Close the front of a drone's cargo box for good, against rain and a sliding parcel.

- The box is a sleeve of 2 mm ASA sheet, 300 mm wide and high outside. Its corners are cut at 45°, the upper two by 37 mm and the lower two by 18 mm, with 18 mm bend radii.
- Landing-gear tubes pass 4 mm outside the sleeve's side walls. Just ahead of its front edge, a landing-gear clamp lies on the line of its roof, and two skid fittings reach to 0.2 mm under the line of its floor. So nothing may stand out beyond its outline.
- A 10 kg load may lean on the end with 100 N.
- It stays outdoors in sun, from -20 to +50 °C.
- 300 a year are needed. The box's rear opening has the same outline, so a shape that could also serve there as a lid would double the use of any tool.

A flat 300 mm panel of 2 mm plastic would drum and bow under a parcel, so the shape has to supply the stiffness. The end rises from a 12 mm rim to a face 28 mm out. A central octagon is sunk 3 mm into that face, and four sloping pockets run out to the corners. These folds stiffen the panel without adding ribs or wall.

I mould it in ASA: it stands sunlight and bonds to the sleeve, which is the same plastic. A 3 mm lip enters the sleeve with 0.4 mm of room and centres the end, and the rim continues the sleeve's outline. That room alone would let the rim sit 0.4 mm high or low, against the clamp or the skid fittings, so the end is held flush with roof and floor while the glue sets, and whatever still stands proud is sanded off.

The form has no undercut, so a plain two-part mould makes it, gated at the lower edge. It has no holes either. The same moulding can be drilled for hinges and close the other opening, which spreads the tool over 600 pieces a year.

The part in build123d (millimetres):

```python
"""Box end."""

import functools
import math
from build123d import *

FILLET = 1  # in the corners of mouldings with 2 mm walls
BOX_R = 150
BOX_WALL = 2
BOX_BEND = 18
BOX_CUT = (37, 18)  # upper and lower corners
BOX_RIM, BOX_BULGE, BOX_FACE, BOX_FACE_CUT, BOX_LIP = 12, 28, 110, 52, 3


def rounded(points):
    """A closed wire through corners (u, v) or (u, v, radius)."""
    spots, corners = [Vector(p[0], p[1]) for p in points], []
    for k, p in enumerate(points):
        here = spots[k]
        back, on = (spots[k - 1] - here).normalized(), (spots[(k + 1) % len(spots)] - here).normalized()
        half = math.radians(back.get_angle(on)) / 2
        if len(p) < 3 or not p[2]:
            corners.append([here])
            continue
        run, rise = p[2] / math.tan(half), p[2] / math.sin(half) - p[2]
        corners.append([here + back * run, here + (back + on).normalized() * rise, here + on * run])
    edges = []
    for corner, following in zip(corners, corners[1:] + corners[:1]):
        if len(corner) == 3:
            edges.append(Edge.make_three_point_arc(*corner))
        if (corner[-1] - following[0]).length > 1e-6:
            edges.append(Edge.make_line(corner[-1], following[0]))
    return Wire(edges)


def inset(points, by):
    """The same corners, moved inward."""
    spots = [Vector(p[0], p[1]) for p in points]
    turn = math.copysign(1, sum(a.cross(b).Z for a, b in zip(spots, spots[1:] + spots[:1])))
    moved = []
    for k, p in enumerate(points):
        a, b = (spots[k] - spots[k - 1]).normalized(), (spots[(k + 1) % len(spots)] - spots[k]).normalized()
        spot = spots[k] + Vector(-a.Y - b.Y, a.X + b.X) * (turn * by / (1 + a.dot(b)))
        radius = max(p[2] - by * math.copysign(1, turn * a.cross(b).Z), 0.4) if len(p) > 2 and p[2] else 0
        moved.append((spot.X, spot.Y, radius))
    return moved


def both(half):
    """Corners for u >= 0, completed by their mirror image."""
    return [*half, *[(-p[0], *p[1:]) for p in reversed(half) if p[0]]]


def oblong(u0, u1, v0, v1, radius=0):
    return [(u0, v0, radius), (u1, v0, radius), (u1, v1, radius), (u0, v1, radius)]


def octagon(half, cut, lower_cut, radius):
    return both([(half - lower_cut, -half, radius), (half, lower_cut - half, radius), (half, half - cut, radius), (half - cut, half, radius)])


def prism(plane, points, depth):
    return Solid.extrude(plane * Face(rounded(points)), plane.z_dir * depth)


def layered(plane, layers):
    """A ruled solid through (height, corners) over the plane."""
    return Solid.make_loft([plane.offset(h) * rounded(points) for h, points in layers], ruled=True)


def tapered(plane, points, start, end, by):
    return layered(plane, [(start, points), (end, inset(points, by))])


def at_level(edges, z):
    return edges.filter_by_position(Axis.Z, z - 0.01, z + 0.01)


def box_plan(by=0):
    return inset(octagon(BOX_R, *BOX_CUT, BOX_BEND), by)


def box_end_body(wall, start=0):
    """The embossed end over z = 0, with y up; with a wall, the room in it."""
    rim, shoulder, top = BOX_WALL + 1.9 if wall else 0, BOX_RIM - wall / 2, BOX_BULGE - wall
    dish = layered(Plane.XY, [(start, box_plan(rim)), (shoulder, box_plan(rim + 0.2)), (top, octagon(BOX_FACE - wall / 3, BOX_FACE_CUT, BOX_FACE_CUT, 4))])
    with BuildPart() as end:
        add(prism(Plane.XY.offset(start), box_plan(-10), top - start))
        add(tapered(Plane.XY, inset(octagon(79, 30, 30, 3), -wall / 2), top - 3, BOX_BULGE + 1, -4), mode=Mode.SUBTRACT)
        for angle, reach in ((45, 176), (135, 176), (225, 184), (315, 184)):
            slope = Plane((116, 0, top - 6), z_dir=(8, 0, reach - 116), x_dir=(reach - 116, 0, -8))
            pocket = (tapered(Plane.XY, inset(oblong(116, reach, -16, 16, 2), -wall), 5, BOX_BULGE + 1, -4) & prism(slope, oblong(-30, 120, -40, 40), 40)).solid()
            add(pocket.fillet(FILLET + wall, pocket.faces().filter_by(slope).edges()).rotate(Axis.Z, angle), mode=Mode.SUBTRACT)
        if wall:
            fillet(at_level(end.edges(), top), FILLET)
            dish = dish.fillet(FILLET, at_level(dish.edges(), shoulder))
        add(dish, mode=Mode.INTERSECT)
    return end.part


@functools.cache
def make_box_end():
    with BuildPart() as end:
        add(box_end_body(0))
        add(tapered(Plane.XY, box_plan(BOX_WALL + 0.4), 0, -BOX_LIP, 0.3))
        add(box_end_body(BOX_WALL, -BOX_LIP), mode=Mode.SUBTRACT)
    return end.part


result = make_box_end()
```
